- Turns a 3 g camera head from a servo's pinion, on a toy-sized drone.
- Datum: the tilt axis, with the head level and angles taken from the horizontal toward the tail.
- Pinion: acetal, 34 teeth, module 0.5, 20° pressure angle, 1.5 mm wide. Its centre is 21.5 mm away, 15° below the horizontal.
- Backlash 0.12 mm, shared equally by both gears.
- The head swings from 22° up to 92° down, stops included.
- It sits on a 4.4 mm square on the head, 2 mm long, and must first pass a round 4 mm trunnion beyond it.
- Room along the axis: 2 mm, between the head's side and a fixed wall.
- Torque: 46 mN m at most, when the servo's clutch slips.
- Dry rooms; 200,000 a year.

Centres of 21.5 mm and a 34-tooth pinion fix the pitch at 52 teeth, a radius of 13 mm. The head swings only 114°, so 19 teeth are enough; they run about 5° past each end of the travel.

At 46 mN m the tooth force is 46/13 = 3.5 N. On a tooth 1.5 mm wide of module 0.5, with a form factor of 0.41, that is 11 MPa. Moulded PA6 carries it easily and runs well against acetal. It takes up water: 0.5% of swelling adds 0.065 mm at the pitch radius and uses 0.05 of the 0.12 mm backlash.

The bore is a 4.36 mm square, a press fit of 0.04 that clears the 4 mm trunnion. An 8.2 mm hub leaves 1 mm of wall at the square's corners. Hub and rim are 1.5 mm thick, but the web between them is only 0.8, with three 4 mm holes to save mass.

The part in CadQuery (millimetres):

```python
"""Tilt sector. Pressed on the square of the right trunnion."""

import math
import cadquery as cq

KEY_W = 4.4
KEY_PRESS = 0.04
MODULE = 0.5
SECTOR_TEETH = 52
BACKLASH = 0.12
GEAR_T = 1.5
GEAR_WEB = 0.8
GEAR_RIM = 1.5
MESH_ANGLE = -15
SECTOR_CUT = (-14, 4)


def polar(r, angle):
    return r * math.cos(math.radians(angle)), r * math.sin(math.radians(angle))


def gear_teeth(outline, teeth, first, last, phase):
    """Continues an outline along involute teeth, 20 degrees pressure angle; tooth 0 points to phase."""
    pitch = MODULE * teeth / 2
    base, tip, root = pitch * math.cos(math.radians(20)), pitch + MODULE, pitch - 1.25 * MODULE

    def involute(r):
        a = math.acos(min(base / r, 1))
        return math.tan(a) - a

    def half(r):
        return math.degrees((math.pi * MODULE - BACKLASH) / (4 * pitch) + involute(pitch) - involute(r))

    for k in range(first, last + 1):
        def at(r, side):
            return polar(r, phase + k * 360 / teeth + side * half(r))

        outline = (
            outline.lineTo(*at(root, -1))
            .threePointArc(at(pitch, -1), at(tip, -1))
            .lineTo(*at(tip, 1))
            .threePointArc(at(pitch, 1), at(root, 1))
        )
    return outline


hub = KEY_W / 2 + 1.9

sector = (
    gear_teeth(cq.Workplane("XY").moveTo(0, 0), SECTOR_TEETH, *SECTOR_CUT, MESH_ANGLE)
    .close()
    .extrude(GEAR_T)
    .union(cq.Workplane("XY").circle(hub).extrude(GEAR_T))
    .cut(cq.Workplane("XY").rect(KEY_W - KEY_PRESS, KEY_W - KEY_PRESS).extrude(GEAR_T))
    .cut(cq.Workplane("XY").polarArray(7.9, -90, 40, 3, fill=False).circle(2).extrude(GEAR_T))
    .cut(
        cq.Workplane("XY")
        .workplane(offset=GEAR_WEB)
        .circle(MODULE * SECTOR_TEETH / 2 - GEAR_RIM)
        .circle(hub + 0.1)
        .extrude(GEAR_T)
    )
)

result = sector
```
